To hold a drone's folding arm at both ends of its 111.2 degree swing, this sliding cam turns with the arm and is pressed up against a fixed one, with 70 N at rest and 107 N at most; 200,000 a year serve left and right hinges alike. Depths count down from the fixed cam's root face: three lobes hang from it, 0.75 mm high with ramps of 28 degrees, between radii of 2.4 and 4.2 mm, and with the arm open their centres lie 56, 176 and 296 degrees from the flats' direction, counted the way the arm folds. The cam slides in the arm's barrel, 8.58 mm across with flats 7.38 mm apart, on a fixed 3.5 mm pin on which it also centres the arm, and the spring, 6.8 mm across, meets it 2.65 mm down; leaving either end should take about 0.15 N m, in grease, for years of folding.

Sliding ramps under 70 N wear, so I choose 16MnCr5, moulded from metal powder and case-hardened. Moulding forms the helical faces directly, which milling would have to trace on each of 200,000 pieces.

- **Lobes.** Three, 0.75 mm high with 28 degree ramps, match the fixed cam. One is centred on the flats' direction, so the part is symmetrical and fits either hand. At the open stop it stands 4 degrees short of nesting, and at the folded stop 4.8, so the spring still presses the arm on at both ends.
- **Torque.** 70 N x 0.75 mm / 0.489 rad gives 0.107 N m; friction brings it to about 0.15.
- **Guiding.** The body is 8.5 mm across with flats 7.3 mm apart, so it slides but can't turn in the barrel. A 3.55 mm bore makes it the arm's upper bearing on the pin.
- **Thickness.** The plate is 1.8 mm thick under the lobes and ends where the spring begins.

CAD program (build123d, mm):

```python
"""Hinge cam. It stands on a ramp at each end of the fold, and so pulls the arm to the stop and presses it there. It is also the arm's upper bearing. z points up, with the fixed cam's root face at z = 4.2; the flats run along x."""

import math
from build123d import *

ROOT_FLOOR = -8.55
HINGE_PIN = 3.5
BARREL_D = 9.6
BARREL_FLATS = 8.4
BARREL_WALL = 0.6
HINGE_FLANGE_Z = 4.2
HINGE_EARS = (-52, 164)
BARREL_FOOT = ROOT_FLOOR
BARREL_FLOOR = 1.5
HINGE_PLAY = 0.05
HINGE_LOBES = dict(count=3, lift=0.75, ramp=28)  # helical ramps of 25 degrees at both ends of the fold, with level lands between
HINGE_SPRING = dict(wire=1.3, outer=6.8, active_coils=3, free_length=9.8, fitted_length=8.6)  # 70 N: an arm leaves its stop at 0.15 N m


def outline(corners, plane=Plane.XY, blend=False):
    """A closed outline through corners (u, v, r): r is a radius, or with blend the length of a parabolic blend."""
    spots = [Vector(c[0], c[1]) for c in corners]
    ways = [((spots[k - 1] - p).normalized(), (spots[(k + 1) % len(spots)] - p).normalized()) for k, p in enumerate(spots)]
    halves = [math.radians(a.get_angle(b)) / 2 for a, b in ways]
    legs = [c[2] if blend else c[2] / math.tan(h) for c, h in zip(corners, halves)]
    room = [min(1, 0.96 * (p - spots[k - 1]).length / (legs[k] + legs[k - 1] + 1e-9)) for k, p in enumerate(spots)]
    legs = [leg * min(room[k], room[(k + 1) % len(spots)]) for k, leg in enumerate(legs)]
    ends = [(p + a * leg, p + b * leg) for p, (a, b), leg in zip(spots, ways, legs)]
    edges = []
    for k, (p, q) in enumerate(ends):
        if legs[k]:
            edges.append(Edge.make_bezier(p, spots[k], q) if blend else Edge.make_tangent_arc(p, -ways[k][0], q))
        edges.append(Edge.make_line(q, ends[(k + 1) % len(ends)][0]))
    return plane * Wire(edges)


def inset(corners, gap, blend=False):
    """The same outline, gap further in; gap may be a list with a value for each corner."""
    spots = [Vector(c[0], c[1]) for c in corners]
    turn = math.copysign(1, sum(spots[k - 1].cross(p).Z for k, p in enumerate(spots)))
    out = []
    for k, p in enumerate(spots):
        g = gap[k] if isinstance(gap, list) else gap
        a, b = (p - spots[k - 1]).normalized(), (spots[(k + 1) % len(spots)] - p).normalized()
        q = p + Vector(-a.Y - b.Y, a.X + b.X) * (turn * g / (1 + a.dot(b)))
        bend = turn * a.cross(b).Z
        less = g * bend / (1 + a.dot(b)) if blend else g * math.copysign(1, bend)
        out.append((q.X, q.Y, max(corners[k][2] - less, 0.25) if corners[k][2] else 0))
    return out


def prism(corners, start, end, draft=0, plane=Plane.XY):
    """The outline extruded from one height to another, narrowing by the draft angle."""
    if not draft:
        return Solid.extrude(Face(outline(corners, plane.offset(start))), plane.z_dir * (end - start))
    narrow = inset(corners, abs(end - start) * math.tan(math.radians(draft)))
    return Solid.make_loft([outline(corners, plane.offset(start)), outline(narrow, plane.offset(end))], ruled=True)


def turned(profile):
    """The profile of (radius, z) revolved about z."""
    return Solid.revolve(Face(Wire.make_polygon([(r, 0, z) for r, z in profile])), 360, Axis.Z)


def post(d, start, end, draft=0, x=0, y=0):
    """A round post along z, d across at its start, narrowing by the draft angle."""
    r = d / 2 - abs(end - start) * math.tan(math.radians(draft))
    return Pos(x, y) * turned([(0, start), (d / 2, start), (r, end), (0, end)])


def flatted(d, flats, start, end, draft=0):
    """A round bar along z with two flats, which face y."""
    less = abs(end - start) * math.tan(math.radians(draft))
    return post(d, start, end, draft) & prism([(-flats / 2, start, 0), (flats / 2, start, 0), (flats / 2 - less, end, 0), (less - flats / 2, end, 0)], -d, d, plane=Plane.YZ)


def polar(r, angle):
    return r * math.cos(math.radians(angle)), r * math.sin(math.radians(angle))


def steps(first, last, count):
    return [first + (last - first) * k / count for k in range(count + 1)]


def cam_lobes(root, way, count, lift, ramp):
    """Lobes with helical flanks, which stand up (way 1) or hang down from a face. A flank spans the angle ramp; two such cams nest fully."""
    wires = []
    for share in steps(-0.05, 1, 5):
        half = 90 / count + ramp * (0.5 - share)
        corners = [polar(1, -half), polar(9, -half), (10, 0), polar(9, half), polar(1, half)]
        wires.append(Wire.make_polygon([(x, y, root + way * lift * share) for x, y in corners]))
    lobe = Solid.make_loft(wires)
    return [Rot(Z=360 * k / count) * lobe for k in range(count)]


def cam_gap(lead, count, lift, ramp):
    """From root to root of two cams that stand lead degrees out of their nest."""
    return lift * (1 + lead / ramp)


SPRING_FOOT = BARREL_FOOT + BARREL_FLOOR
HINGE_MIDDLE = sum(HINGE_EARS) / 2 - 180
HINGE_PITCH = 360 / HINGE_LOBES["count"]
HINGE_GAP = cam_gap(-HINGE_MIDDLE % HINGE_PITCH, **HINGE_LOBES)
CAM_D, CAM_FLATS = (size - 2 * BARREL_WALL + 0.1 for size in (BARREL_D, BARREL_FLATS))  # it runs where the barrel's draft has added 0.16

root, foot = HINGE_FLANGE_Z - HINGE_GAP, SPRING_FOOT + HINGE_SPRING["fitted_length"]
with BuildPart() as cam:
    add([post(CAM_D + 1, foot, root), *cam_lobes(root, 1, **HINGE_LOBES)])
    add(flatted(CAM_D, CAM_FLATS, foot, HINGE_FLANGE_Z), mode=Mode.INTERSECT)
    Hole((HINGE_PIN + HINGE_PLAY) / 2, 8)

result = cam.part
```
